A clinic shows a three-finger prosthesis on a table-top left hand. This piece is that hand.

- Datum: middle of the wrist at table level; X to the thumb, Y to the palm, Z up.
- The wrist is 53 mm wide and 39 mm deep, as the prosthesis's back plate and strap expect. The plate lies along the back of the hand from 19.5 mm to about 105 mm above the table, and the base must end below it.
- Thumb and little finger are whole; the other three are stumps.
- The stumps pass through three foam-lined rings, 16.7 mm inside, centred at (17, -18, 135), (-15.5, -15, 137) and (-41, -5, 129).
- The rings lean about 16.5, 23.5 and 24.5 degrees toward the little finger, and 0, 6 and 18.5 degrees toward the palm.
- It carries about 210 g, indoors, and must stand by itself on a base within 110 mm square.
- It should be light to carry.
- 40 a year.

Nothing here moves and the load is about 2 N, so this is one rigid PLA print, hand and stand together. At 40 a year a mould for such a shape would not pay.

The palm is a smooth loft, with thumb, little finger and three stumps blended into it. Each stump is 17.8 mm thick where its ring sits. The 16.7 mm foam is squeezed by about 0.5 mm a side and grips without glue.

The base is 94 mm square and 17 mm high. To save weight it is hollowed from below, leaving an 8 mm rim and a 4 mm top. The hollow runs on up the wrist with 4 mm walls to a height of 40 mm, then closes in a 45 degree roof that prints without support. The base's flat top does need support from below: its underside hangs 13 mm above the table, and the wrist wall starts in the air at 12 mm.

The part in CadQuery (millimetres):

```python
"""Display hand."""

import math
import cadquery as cq

ROOM = 0.3
LONG_SHEET = 2.5
PIVOT_B = cq.Vector(14.5, 4.5)
LUG = 6
DRIVE_Z = LUG / 2 + ROOM
RING_Z = DRIVE_Z + LONG_SHEET / 2
# seat, lean, swing, ring, stump
INDEX = ((27.5, -22.5, 83.5), 16.5, -9.5, 38.5, (84.5, -17.5, 14.5, 7.6))
MIDDLE = ((2.5, -23.5, 85.5), 23.5, -16, 42, (87.5, -33.5, 9.5, 7.4))
THIRD = ((-21.5, -23.2, 79.5), 24.5, -28.5, 45.5, (72.5, -42, 2, 8))
FINGERS = (INDEX, MIDDLE, THIRD)
FINGER_YAW, HAND_PITCH = 4, 10  # each finger of the prosthesis turns on a disc; the discs' seats lie along the back of the hand, which leans back from the wrist
KNUCKLE = cq.Vector(24, -15.5, RING_Z)  # of each stump, over the seat; the stumps end 55 to 66 from it
RING_WIDTH = 9
RING_PIN = cq.Vector(1.5, 21)
SLOT_Y = 8.5
NAIL_DEPTH = 0.6
WRIST = (-26.5, 26.5, -20, 19, 2.2, 0, 0)
BASE, BASE_CORNER, BASE_LIP, BASE_STEP, BASE_H, BASE_EDGE = 94, 17, 6, 2, 17, 7
HAND_WALL = 4
BASE_RIM = 8
HOLLOW_TOP = 40
BASE_YAW = -43
PALM_ROWS = [
    (12, *WRIST), (20, *WRIST), (36, -25.3, 25.8, -19.2, 18.6, 2.2, 0, 0), (50, -25, 25.5, -18.4, 18, 2.2, 0.5, 0),
    (67, -32, 27, -16.9, 17, 2.3, 2.5, 0), (84, -41, 32, -16, 14, 2.5, 4.5, 0), (99, -49, 34.5, -18.6, 9, 2.8, 3, 0),
    (109, -48, 35, -19.5, 7, 2.8, 1, 0), (117, -38, 33, -16.5, 7, 2.6, 0, 0), (126, -24, 30, -10, 8, 2.4, 0, 0),
]
KNUCKLE_TOP, KNUCKLE_DOME, FLESH, WEB = 123, 10, 9, 3.5
LITTLE_NAIL, LITTLE_NAIL_AT, LITTLE_NAIL_LEAN = (8, 6), (-82.5, 135.5), 42
THUMB = [
    (5, 3, 50, 12, 10), (18, 4, 71, 14.5, 13.5), (35, 2.5, 94, 12.5, 11.5), (49.5, -1, 113, 8.4, 8.4), (55.5, -2.5, 126, 6.8, 6.8),
    (58, -3, 136, 7, 6.6), (66, -5, 147, 2.6, 2.6),
]
LITTLE = [
    (-10, 3, 52, 9, 9), (-25, 3.5, 71, 11.5, 11.5), (-37.5, 0, 93, 11, 11), (-52, -2.5, 109.5, 8, 8),
    (-66, -2, 119, 6, 6), (-76.5, -0.5, 128, 6, 6), (-86.5, 2, 140, 4.8, 4.5),
]
STUMP_ROOT, STUMP_GIRTHS = cq.Vector(-18, -3, -3), ((7, 6), (10, 7.5), (9.2, 8.8), (8.9, 8.9), (8.3, 8.3))  # from inside the palm to beyond the ring
UPRIGHT = cq.Location(cq.Plane(origin=(0, 0, 0), xDir=(0, 0, 1), normal=(1, 0, 0)))


def laid(at, angle):
    return cq.Location(at, cq.Vector(0, 0, 1), angle)


def point_r(ring):
    """The roller on the drive link, as the ring is worn."""
    return cq.Vector(ring + RING_PIN.x, SLOT_Y)


def seat_place(seat, lean):
    tilt = cq.Location(cq.Vector(0, 0, 0), cq.Vector(0, 1, 0), -lean)
    return laid(cq.Vector(*seat), FINGER_YAW) * tilt * UPRIGHT * laid(cq.Vector(0, 0, 0), HAND_PITCH)


def ring_place(swing, ring):
    """The ring's place over the disc's seat, with the drive link at this angle."""
    return laid(PIVOT_B, swing) * cq.Location(point_r(ring) - RING_PIN + cq.Vector(0, 0, RING_Z))


def eased(rows, at):
    """The row at this station, on curves that pass through the given rows and never overshoot them."""
    k = min(max(sum(row[0] <= at for row in rows) - 1, 0), len(rows) - 2)
    rates = [[(v - u) / (b[0] - a[0]) for u, v in zip(a, b)] for a, b in zip(rows, rows[1:])]
    slopes = [rates[0], *([2 * p * q / (p + q) if p * q > 0 else 0 for p, q in zip(a, b)] for a, b in zip(rates, rates[1:])), rates[-1]]
    h = rows[k + 1][0] - rows[k][0]
    t = (at - rows[k][0]) / h
    return [(1 + 2 * t) * (1 - t) ** 2 * a + t * (1 - t) ** 2 * h * p + t * t * (3 - 2 * t) * b + t * t * (t - 1) * h * q for a, b, p, q in zip(rows[k], rows[k + 1], slopes[k], slopes[k + 1])]


def closed_spline(points):
    edge = cq.Edge.makeSpline(points, periodic=True, parameters=list(range(len(points) + 1)))
    return cq.Wire.assembleEdges([edge])


def hand_section(row, grow=0.0, count=40):
    """A full oval, hollowed on the palm side; tendons would ridge the back, but are 0 throughout this hand."""
    z, x0, x1, y0, y1, fullness, cup, tendons = row
    points = []
    for k in range(count):
        c, s = -math.sin(2 * math.pi * k / count), math.cos(2 * math.pi * k / count)
        r = (abs(c) ** fullness + abs(s) ** fullness) ** (-1 / fullness)
        u, v = c * r, s * r
        relief = cup * math.exp(-((u / 0.45) ** 2)) if v > 0 else tendons * v * v * (1 + math.cos(13 * u)) / 2
        points.append(cq.Vector((x0 + x1) / 2 + ((x1 - x0) / 2 + grow) * u, (y0 + y1) / 2 + ((y1 - y0) / 2 + grow) * v - relief, z))
    return closed_spline(points)


def hand_loft(rows, top, grow=0.0, dome=0.0):
    """Wrist and palm from the first row to the top, rounded off there by the dome's radius."""
    foot, steps = rows[0][0], round((top - dome - rows[0][0]) / 5)
    sections = [hand_section(eased(rows, foot + (top - dome - foot) * k / steps), grow) for k in range(steps + 1)]
    for turn in map(math.radians, (22, 42, 60, 76) if dome else ()):
        sections.append(hand_section(eased(rows, top - dome * (1 - math.sin(turn))), grow - dome * (1 - math.cos(turn))))
    return cq.Solid.makeLoft(sections)


def digit(rows):
    """A finger lofted along its rows, with a round end."""
    run = [0]
    for a, b in zip(rows, rows[1:]):
        run.append(run[-1] + math.dist(a[:3], b[:3]))
    rows, dome = [(s, *row) for s, row in zip(run, rows)], rows[-1][3]
    steps = round((run[-1] - dome) / 4)
    stations = [((run[-1] - dome) * k / steps, 1) for k in range(steps + 1)]
    stations += [(run[-1] - dome * (1 - math.sin(turn)), math.cos(turn)) for turn in map(math.radians, (22, 42, 58, 72, 84))]
    sections = []
    for s, full in stations:
        _, x, y, z, wide, deep = eased(rows, s)
        way = cq.Vector(*eased(rows, min(s + 6, run[-1]))[1:4]) - cq.Vector(*eased(rows, max(s - 6, 0))[1:4])
        plane = cq.Plane(origin=(x, y, z), xDir=cq.Vector(0, 1, 0).cross(way), normal=way)
        sections.append(closed_spline([plane.toWorldCoords((wide * full * math.sin(k * math.pi / 6), deep * full * math.cos(k * math.pi / 6), 0)) for k in range(12)]))
    return cq.Solid.makeLoft(sections)


def rounded_block(side, corner, height):
    return (
        cq.Workplane("XY")
        .transformed(rotate=(0, 0, BASE_YAW))
        .rect(side, side)
        .extrude(height)
        .edges("|Z")
        .fillet(corner)
    )


def stand():
    lip = rounded_block(BASE, BASE_CORNER, BASE_LIP).faces(">Z").edges().fillet(BASE_STEP - 0.5)
    block = rounded_block(BASE - 2 * BASE_STEP, BASE_CORNER - BASE_STEP, BASE_H).faces(">Z").edges().fillet(BASE_EDGE)
    pocket = rounded_block(BASE - 2 * BASE_RIM, BASE_CORNER - BASE_RIM / 2, BASE_H - HAND_WALL)
    return lip.union(block).cut(pocket)


def hollow(rows, top):
    """It follows the wrist, and closes in a roof of 45 degrees, which prints without support."""
    row = eased(rows, top)
    rise = (row[4] - row[3] - HAND_WALL) / 2 - HAND_WALL
    roof = cq.Solid.makeLoft([hand_section(row, -HAND_WALL), hand_section((top + rise, *row[1:]), -HAND_WALL - rise)])
    return cq.Workplane(obj=hand_loft(rows, top, -HAND_WALL)).union(roof)


def stump_rows(swing, ring, stump):
    """Over the seat: out of the palm, through the knuckle and the ring, to the stump's end."""
    place, end, r = ring_place(swing, ring), cq.Vector(*stump[:3]), stump[3]
    middle = cq.Vector(*place.toTuple()[0])
    behind = cq.Vector(*(place * cq.Location(cq.Vector(-RING_WIDTH, 0, 0))).toTuple()[0])
    line = [KNUCKLE + STUMP_ROOT, KNUCKLE, (KNUCKLE + behind * 3) * (1 / 4), middle, (middle * 2 + end) * (1 / 3)]
    return [(*point.toTuple(), *girth) for point, girth in zip(line, STUMP_GIRTHS)] + [(*end.toTuple(), r, r)]


def join(body, limb, radius):
    """The body with this limb, filleted where their surfaces meet."""
    trunk = body.val()

    def where_they_meet(edge):
        middle = cq.Vertex.makeVertex(*edge.positionAt(0.5).toTuple())
        return middle.distance(limb) < 0.01 and middle.distance(trunk) < 0.01

    return body.union(limb).edges().filter(where_they_meet).fillet(radius)


nail = (
    cq.Workplane("XZ")
    .center(*LITTLE_NAIL_AT)
    .transformed(rotate=(0, 0, 90 + LITTLE_NAIL_LEAN))
    .rect(*LITTLE_NAIL)
    .extrude(FLESH)
    .edges("|Y")
    .fillet(0.4 * LITTLE_NAIL[1])
    .cut(digit(LITTLE).moved(cq.Location(cq.Vector(0, NAIL_DEPTH, 0))))
)

hand = cq.Workplane(obj=hand_loft(PALM_ROWS, KNUCKLE_TOP, dome=KNUCKLE_DOME))
for rows in (THUMB, LITTLE):
    hand = join(hand, digit(rows), FLESH)
for seat, lean, swing, ring, stump in FINGERS:
    hand = join(hand, digit(stump_rows(swing, ring, stump)).moved(seat_place(seat, lean)), WEB)
hand = hand.cut(nail).union(stand()).cut(hollow(PALM_ROWS, HOLLOW_TOP))

result = hand
```
